The hydraulic tank of our lift truck needs something to keep returning oil, with its air and dirt, from running straight into the pump's suction.

The tank is a steel box, 231.8 x 396.9 inside and 640 high. Measured along its long side from the middle, the return pipe stands at +155 and ends 100 above the floor. The suction port is at -50, 40 above the floor, and the drain is at -90. Your part has its place at +20. Up to 54 l/min flows. With all rams out, the oil still stands about 300 high. The whole tank must empty through the one drain. The part goes in before the floor is welded on. 40 a year.

A wall across the tank makes the oil rise before it can reach the suction port, which gives air time to leave and dirt time to settle. It is one flat sheet of S355, 3.04 mm thick, laser-cut and welded to the steel shell. Oil stands on both sides, so it carries almost no pressure.

The sheet is 230.8 wide, 1 mm less than the nominal inside of the tank. At the full 231.8 it would have no play, and a box that comes slightly under size wouldn't take it. Boxes can vary by more than 1 mm, so the box is measured first, and the sheet is cut 1 mm narrower than it measures inside. The welds at its ends close the gap, so that oil can't slip round them. It is 220 high, above both the return pipe's mouth and the suction port, yet 80 under the lowest oil level. The flow over the top then has 231.8 x 80 mm and moves at about 50 mm/s.

Both lower corners are cut off by 15 mm. Without these gaps the return side could not drain.

CAD program (CadQuery, mm):

```python
"""Tank baffle."""

import cadquery as cq

T3 = 3.04
TANK = (241.3, 406.4, 4.763)
BAFFLE_H = 220
BAFFLE_PLAY = 1  # in a box of nominal size; add what the box measures under 231.8 inside


def make_tank_baffle():
    """Stands between the return pipe and the suction port, under the lowest level; its cut corners let the tank drain. Drawn lying down: y is the height above the tank's floor."""
    half = (TANK[0] - BAFFLE_PLAY) / 2 - TANK[2]
    return (
        cq.Workplane("XY")
        .polyline([(15 - half, 0), (half - 15, 0), (half, 15), (half, BAFFLE_H), (-half, BAFFLE_H), (-half, 15)])
        .close()
        .extrude(T3)
    )


result = make_tank_baffle()
```
